A small pinion swings a window's lift arm through this toothed segment, riveted flat under the arm's tail. Datum: the arm's pivot axis, x along the tail, heights from the arm's underside.

- Pinion: 129 mm from the pivot, 9 teeth, module 2, 20°, shifted +0.5, teeth from height +1.3 to -4.5.
- The pinion works from 37° on one side of x to 54° on the other, and must be stopped there.
- 5 mm rivets at radius 83.5, ±12°, and at (38, 17).
- A guide lip lies under the segment, top at -4.9, reaching in to radius 104; the plate above is at +1.0.
- Nothing may pass radius 125, where the pinion's bracket stands.
- Stall torque at the pinion is 10 N m, 20,000 times.
- Open to damp, greased once. Yearly need: 200,000.

At stall the pinion pushes with 10 N m / 9 mm = 1.1 kN. On a 4 mm face the contact pressure is about 1900 MPa, so the teeth must be hard. The segment is 16MnCr5, blanked at close clearance for clean flanks, pressed and hardened.

A ratio of 13.3 to 1 on the given centres means 120 teeth to the full circle. The pinion's +0.5 shift is answered with -0.5, which puts the tips at radius 121. Only 32 gaps are cut, 3° apart. Beyond them the rim is left whole, and the pinion runs against it at each end.

A groove 0.5 mm deep at radius 107 holds grease. The same pressing raises a bead on the underside, which runs 0.4 mm above the guide lip and keeps the segment from tilting off the pinion. Behind the toothed rim the body is cut away, except for a tongue that reaches the inner rivet.

The part in FreeCAD (millimetres):

```python
"""Sector."""

from math import acos, cos, degrees, pi, radians, sin, tan

import FreeCAD as App
import Part
from FreeCAD import Vector

RIVET_R, RIVET_ANGLE = 83.5, 12
RIVET_D = 5
INNER_RIVET = (38, 17)
RIVET_PLAY = 0.2
MODULE, SECTOR_TEETH = 2, 120
SHIFT = 0.5
BACKLASH = 0.2
SECTOR_T, SECTOR_TIP_R, FIRST_GAP, GAPS, TRACK_R = 4, 121, -55.5, 32, 107
SECTOR_HOLE, SECTOR_HOLE_D = (72, -67.5), 10


def polar(radius, angle):
    return radius * cos(radians(angle)), radius * sin(radians(angle))


def prism(edges):
    """The closed outline, extruded 10 to each side of the XY plane."""
    face = Part.Face(Part.Wire(edges))
    face.translate(Vector(0, 0, -10))
    return face.extrude(Vector(0, 0, 20))


def tooth_gap(module, teeth, shift, backlash, top):
    """Involute gap of 20 degrees with a round root, out to the radius top, on the x axis."""
    pitch, angle = module * teeth / 2, radians(20)
    base, root = pitch * cos(angle), pitch + module * (shift - 1.25)
    flank, start = [], root + module / 4
    for r in (start + (top - start) * k / 4 for k in range(5)):
        roll = acos(min(base / r, 1))
        x, y = polar(r, degrees((pi / 2 - 2 * shift * tan(angle) + backlash / module) / teeth + tan(roll) - roll - tan(angle) + angle))
        flank.append(Vector(x, y, 0))
    other = [Vector(p.x, -p.y, 0) for p in flank]
    tip = Vector(top + 1, 0, 0)
    curves = [
        Part.Arc(flank[0], flank[1], flank[2]),
        Part.Arc(flank[2], flank[3], flank[4]),
        Part.LineSegment(flank[4], tip),
        Part.LineSegment(tip, other[4]),
        Part.Arc(other[4], other[3], other[2]),
        Part.Arc(other[2], other[1], other[0]),
        Part.Arc(other[0], Vector(root, 0, 0), flank[0]),
    ]
    return prism([c.toShape() for c in curves])


RIVETS = [polar(RIVET_R, RIVET_ANGLE), polar(RIVET_R, -RIVET_ANGLE), INNER_RIVET]


def sector_plate():
    """A round plate with the grease groove pressed into its face."""
    groove = [(0, 0), (TRACK_R - 1.8, 0), (TRACK_R - 0.8, -0.5), (TRACK_R + 0.8, -0.5), (TRACK_R + 1.8, 0), (180, 0)]
    underside = [(r, z - SECTOR_T) for r, z in reversed(groove)]
    # drawn on the -x side, so that the seam stays clear of the sector
    points = [Vector(-r, 0, z) for r, z in groove + underside]
    profile = Part.Face(Part.makePolygon(points + points[:1]))
    return profile.revolve(Vector(0, 0, 0), Vector(0, 0, 1), 360)


def sector_outline():
    tongue = [(42.5, 25, 4), (29, 25, 6), (29, 8, 6), (54, 8, 12)]  # for the inner rivet
    back = [*tongue, (76, -20, 25), (64, -43, 50), (38.5, -71, 40), (45.5, -104.5, 5), (*polar(123.7, -60.6), 2)]
    rim = [Vector(*polar(SECTOR_TIP_R, FIRST_GAP + a), 0) for a in (0, 50.5, 101)]
    sides = Part.makePolygon(
        [rim[2], *(Vector(x, y, 0) for x, y, r in back), Vector(*polar(123.7, FIRST_GAP), 0), rim[0]]
    )
    outline = prism(sides.Edges + [Part.Arc(*rim).toShape()])
    for x, y, r in back:
        corner = min(outline.Edges, key=lambda e: e.CenterOfMass.distanceToPoint(Vector(x, y, 0)))
        outline = outline.makeFillet(r, [corner])

    gap = tooth_gap(MODULE, SECTOR_TEETH, -SHIFT, BACKLASH, 124)
    for k in range(GAPS):
        outline = outline.cut(gap.rotated(Vector(0, 0, 0), Vector(0, 0, 1), FIRST_GAP + k * 360 / SECTOR_TEETH))
    return outline  # the uncut rim at each end stops the pinion


def hole(position, diameter):
    return Part.makeCylinder(diameter / 2, SECTOR_T + 2, Vector(*position, -SECTOR_T - 1))


sector = sector_plate().common(sector_outline())
sector = sector.cut(hole(SECTOR_HOLE, SECTOR_HOLE_D))
for rivet in RIVETS:
    sector = sector.cut(hole(rivet, RIVET_D + RIVET_PLAY))

result = sector
Part.show(result)
```
